- Closes and cushions the end of a drone's landing skid, and is what the aircraft stands on.
- Skid: 16 mm aluminium tube, 1 mm wall, sawn end (datum), lying level.
- On the same tube sit plastic leg sockets, which reach 11 mm below its axis; the nearest begins 139 mm from the end. They must stay off flat ground when the aircraft is parked empty.
- Load: 36 N each when parked empty, 61 N each when parked full; up to 370 N in a hard landing on one side.
- It must stay on when dragged over stubble, yet be replaceable by hand.
- Mud, sun, spray chemicals.
- 1,200 a year.

Parked clearance fixes the diameter: the sockets reach 11 mm below the tube's axis, so the foot gets a radius of 15 mm. A radius of 12 mm would keep them 1 mm up, but only while the skid is unloaded. The legs stand 164 mm apart and each foot bears 147 mm beyond its leg, so the empty aircraft's 36 N a foot bends the skid by 36 × 147² × (3 × 164 + 2 × 147) / (6 × 69,000 × 1,331) = 1.1 mm; the rubber of a 12 mm foot would give roughly another 0.7 mm, and the sockets would touch. At 15 mm the thicker rubber gives roughly 1 mm, which leaves the sockets 15 − 11 − 1.1 − 1 = 1.9 mm up. With a full tank, at 61 N a foot, skid and rubber give some 3.1 mm and leave about 0.9 mm. In a hard landing the sockets may touch, which is acceptable.

EPDM takes sun, mud and spray, and one moulded piece does the work of plug, bumper and foot.

The bore is 14.8 mm on a 16 mm tube. That 8% stretch grips over 20 mm of length without glue, so a worn foot twists off. A 15.6 mm bore would pull off too easily for stubble: at its 2.6% stretch, EPDM of 60 Shore A presses on the tube with only about 0.04 MPa, which at a friction of 0.5 holds some 21 N, and a bore moulded 0.2 mm wide halves that. A stalk hooked behind the mouth can pull harder. The 14.8 mm bore presses with about 0.14 MPa and holds about 70 N, or some 57 N if moulded 0.2 mm wide. Both are well over the 36 N that rests on a foot when the empty aircraft is dragged. With a full tank 61 N rests on it and can drag about as hard, but that weight also presses the foot on the tube and adds 0.5 × 61 = 30 N of grip, which makes at least 87 N. With the skid lifted, a hand can still twist the foot off, at some 0.6 N m. The closed end is 4 mm thick, to cover the sawn edge, and its rim is rounded to 4 mm to slide over stubble.

Outside, the foot is widest 8 mm from its mouth and tapers both ways from there, so the mould can part on that ring. The thin mouth, 2.6 mm, stretches easily over the tube.

The part in build123d (millimetres):

```python
"""Skid foot. The skid's end lies at z = 0."""

from build123d import *

SKID_D = 16
FOOT_CAP_D, FOOT_CAP_L, FOOT_CAP_END, FOOT_CAP_BORE = 30, 24, 4, SKID_D - 1.2
DOWN = (Align.CENTER, Align.CENTER, Align.MAX)


def turned(points):
    """The half section (radius, height) of a round piece."""
    with BuildSketch(Plane.XZ) as half:
        with BuildLine():
            Polyline(*points, close=True)
        make_face()
    return half.sketch


r, mouth = FOOT_CAP_D / 2, FOOT_CAP_END - FOOT_CAP_L
with BuildPart() as foot:
    revolve(turned([(0, FOOT_CAP_END), (r - 1, FOOT_CAP_END), (r, mouth + 8), (r - 5, mouth), (0, mouth)]), Axis.Z)
    fillet(foot.faces().sort_by(Axis.Z)[-1].edges(), 4)
    Cylinder(FOOT_CAP_BORE / 2, -mouth, align=DOWN, mode=Mode.SUBTRACT)

result = foot.part
```
